This is the main plate of an indoor robot that weighs up to 100 kg loaded; 200 are needed a year. From the middle of the drive axle (x rearward, y sideways), an upper plate stands on pillars with 9 mm spigots and M6 screws at (−148, ±160), (108, ±195), (185, ±102) and (±45, ±129). Castors screw in by M10 stems at (150, ±103) and front wheel yokes by M6 at (−143, ±72) and (−121, ±72); drive wheels of 165 × 46 mm turn at y ±195 (brake, clamp, lead inboard), their axles 7.5 mm above its underside, and a 176 × 148 mm battery passes through at x 6. The battery's cradle hangs under it by M5 screws at (−54, ±87) and (66, ±87). Motor driver, power board, loudspeakers, sensors, skirt and a camera mast mount on it too, a rear panel screws to its tail, and a floating shell of 243 mm inner radius must stop on its rim after 4 to 5 mm.

Nearly everything here is a position in one plane, so the part is a flat S235 plate, laser-cut, then drilled and tapped in a jig and zinc-plated. There is nothing to weld or bend.

It is 8 mm thick. That gives the M10 castor stems more than five turns of thread, and leaves 2.5 mm of steel on each side of the two M3 threads in the tail's edge.

The rim has a radius of 239 mm, 4.2 mm inside the shell, and so serves as its stop. The wheel bays are stepped: 173 mm long at the tyre, then narrower for brake, axle clamp and motor lead, so the plate keeps what width it can. It is narrowest at the axle, where 10 mm remains on each side between the lead's slot and the battery opening. There the upper plate has to share the bending.

Spigot holes are 9.25 mm, which locates the pillars while their screws pass from below.

CAD program (build123d, mm):

```python
"""Chassis plate."""

import math
from build123d import *

SIDES = (-1, 1)  # left, right
CLEAR = {3: 3.4, 4: 4.5, 5: 5.5, 6: 6.6, 8: 8.4, 10: 10.5}  # clearance holes
PITCH = {3: 0.5, 4: 0.7, 5: 0.8, 6: 1, 10: 1.5}
RUN_OUT = 3  # pitches drilled beyond a blind thread
SKIRT_SCREWS = [(x, s * 172) for x in (-104, 104) for s in SIDES]
FORK_Y = 48
PANEL_THREAD = 8
CHASSIS_Z, CHASSIS_T, CHASSIS_R, CHASSIS_TAIL = 75, 8, 239, 216
POSTS = [(x, s * y) for x, y in ((-148, 160), (108, 195), (185, 102)) for s in SIDES]
SPIGOT_HOLE = 9.25
WHEEL_D, WHEEL_WIDTH, TRACK = 165, 46, 390
AXLE_COLLAR = 49
BRAKE_D = 84
BRAKE_TO = AXLE_COLLAR - 4
ROD_X = 45
CARRIER_WIDTH = 34
SADDLE = 52
BAY_GAP = 4
KEEPER_X = 24
CARRIER_Y = TRACK / 2 - AXLE_COLLAR - CARRIER_WIDTH / 2
OMNI_X = -187
OMNI_Y = 72
YOKE_BOLTS = [(44, 0), (66, 0)]
CASTORS = [(150, s * 103) for s in SIDES]
BATTERY_X = 6
BATTERY_LEAD = (-52, 108)
BATTERY_BAY = (184, 154)
CRADLE_SCREWS = [(x, s * 87) for x in (-60, 60) for s in SIDES]
DRIVER_X = -133
DRIVER_PITCH = (60, 84)
MAST_BAY = (-178, 47)
CAMERA_SCREWS = [(-168, s * 18) for s in SIDES]
SENSOR_PITCH = 26
LEAD_HOLE = 10
REAR_CLIFF = (204, 76)
HALL_R = 228
HALL_ANGLE = 36
SKIRT_SOCKET = (-85, -135)
SPEAKERS = [(87, s * 125) for s in SIDES]
SPEAKER_CUT = 48
SPEAKER_PITCH = 42
POWER_X = 151
POWER_HOLES = [(-43, -70), (43, -70), (-43, 70), (43, 70), (-6, 7)]
MOTOR_LOOP = 89


def tan(angle):
    return math.tan(math.radians(angle))


def at(point, up=(0, 0, 1), x=None):
    """A place whose z axis points along up."""
    return Plane(point, x_dir=x, z_dir=up).location


def grid(pitch_x, pitch_y, x=0, y=0):
    return [(x + i * pitch_x / 2, y + j * pitch_y / 2) for i in SIDES for j in SIDES]


def shifted(points, x):
    return [(x + p[0], p[1]) for p in points]


def on(points, z, way=1):
    """Places on a level face, that point up or down."""
    return [at((x, y, z), (0, 0, way), (1, 0, 0)) for x, y in points]


def within(places, inner):
    return [place * p for place in places for p in inner]


def in_plan(places):
    return [(place.position.X, place.position.Y) for place in places]


REAR_CLIFFS = [at((REAR_CLIFF[0], s * REAR_CLIFF[1], CHASSIS_Z), (0, 0, -1), (0, 1, 0)) for s in SIDES]
HALL_SEATS = [Rot(0, 0, -s * HALL_ANGLE) * at((-HALL_R, 0, CHASSIS_Z), (0, 0, -1), (0, 1, 0)) for s in SIDES]
PLUG_SEAT, = on([SKIRT_SOCKET], CHASSIS_Z, -1)
UNDER_CHASSIS, SENSOR_HOLES = [*REAR_CLIFFS, *HALL_SEATS, PLUG_SEAT], [(s * SENSOR_PITCH / 2, 0) for s in SIDES]


def holes(points, d):
    """Round holes, as a sketch of their own."""
    with BuildSketch(mode=Mode.PRIVATE) as rounds:
        with Locations(*points):
            Circle(d / 2)
    return rounds.sketch


def tapped_hole(d, depth):
    """A blind thread up the z axis, with its core hole and the drill's point."""
    r, drilled = (d - PITCH[d]) / 2, depth + RUN_OUT * PITCH[d]
    with BuildPart(mode=Mode.PRIVATE) as hole:
        with BuildSketch(Plane.XZ):
            Polygon((0, 0), (d / 2, 0), (d / 2, depth), (r, depth), (r, drilled), (0, drilled + r / tan(70)), align=None)
        revolve(axis=Axis.Z)
    return hole.part


CARRIERS, OMNIS = [(0, s * CARRIER_Y) for s in SIDES], [(OMNI_X, s * OMNI_Y) for s in SIDES]
ROD_HOLES, KEEPER_HOLES = ([(s * x, 0) for s in SIDES] for x in (ROD_X, KEEPER_X))
RODS = [(x, y) for _, y in CARRIERS for x, _ in ROD_HOLES]
YOKE_SCREWS = [(x + u, y + v) for x, y in OMNIS for u, v in YOKE_BOLTS]
SPEAKER_SCREWS = [p for centre in SPEAKERS for p in grid(SPEAKER_PITCH, SPEAKER_PITCH, *centre)]
CHASSIS_TAPS = {3: [*in_plan(within(UNDER_CHASSIS, on(SENSOR_HOLES, 0))), *SPEAKER_SCREWS], 4: [*CAMERA_SCREWS, *SKIRT_SCREWS], 5: shifted(CRADLE_SCREWS, BATTERY_X), 6: YOKE_SCREWS, 10: CASTORS}
CHASSIS_DRILLS = {3: shifted(POWER_HOLES, POWER_X), 4: grid(*DRIVER_PITCH, DRIVER_X)}  # power board and driver are screwed from below


def wheel_bay():
    """What the chassis plate leaves free on the right for wheel, brake, axle clamp and motor lead."""
    with BuildSketch(mode=Mode.PRIVATE) as bay:
        for width, start in ((WHEEL_D, (TRACK - WHEEL_WIDTH) / 2), (BRAKE_D, TRACK / 2 - BRAKE_TO), (SADDLE, CARRIER_Y - CARRIER_WIDTH / 2), (4, MOTOR_LOOP + 2)):
            with Locations((0, start - BAY_GAP)):
                Rectangle(width + 2 * BAY_GAP, CHASSIS_R, align=(Align.CENTER, Align.MIN))
    return bay.sketch


def mast_bay():
    """The camera bracket comes up from below through this notch in both plates."""
    with BuildSketch(mode=Mode.PRIVATE) as bay:
        with Locations((MAST_BAY[0], 0)):
            RectangleRounded(CHASSIS_R, 2 * MAST_BAY[1], 6, align=(Align.MAX, Align.CENTER))
    return bay.sketch


with BuildPart() as plate:
    with BuildSketch() as plan:
        Circle(CHASSIS_R)
        with Locations((CHASSIS_TAIL, 0)):
            Rectangle(50, 300, align=(Align.MIN, Align.CENTER), mode=Mode.SUBTRACT)
            Rectangle(32, 68, mode=Mode.SUBTRACT)  # way for the panel's leads
        add(wheel_bay(), mode=Mode.SUBTRACT)
        mirror(wheel_bay(), about=Plane.XZ, mode=Mode.SUBTRACT)
        with Locations((BATTERY_X, 0)):
            Rectangle(*BATTERY_BAY, mode=Mode.SUBTRACT)
        with Locations((BATTERY_X + BATTERY_BAY[0] / 2, BATTERY_LEAD[0])):  # way for the battery's leads
            Rectangle(14, 16, mode=Mode.SUBTRACT)
        fillet([v for v in plan.vertices() if abs(v.Y) > 1], 1.5)
        add(mast_bay(), mode=Mode.SUBTRACT)
        fillet(plan.vertices().group_by(Axis.X)[0], 1.5)
        for points, d in ((POSTS + RODS, SPIGOT_HOLE), (SPEAKERS, SPEAKER_CUT), (in_plan(UNDER_CHASSIS), LEAD_HOLE)):
            add(holes(points, d), mode=Mode.SUBTRACT)
        for d, points in (*CHASSIS_TAPS.items(), *[(CLEAR[d], points) for d, points in CHASSIS_DRILLS.items()]):
            add(holes(points, d), mode=Mode.SUBTRACT)
    extrude(amount=CHASSIS_T)
    with Locations(*[at((CHASSIS_TAIL, s * FORK_Y, CHASSIS_T / 2), (-1, 0, 0)) for s in SIDES]):
        add(tapped_hole(3, PANEL_THREAD), mode=Mode.SUBTRACT)

result = plate.part
```
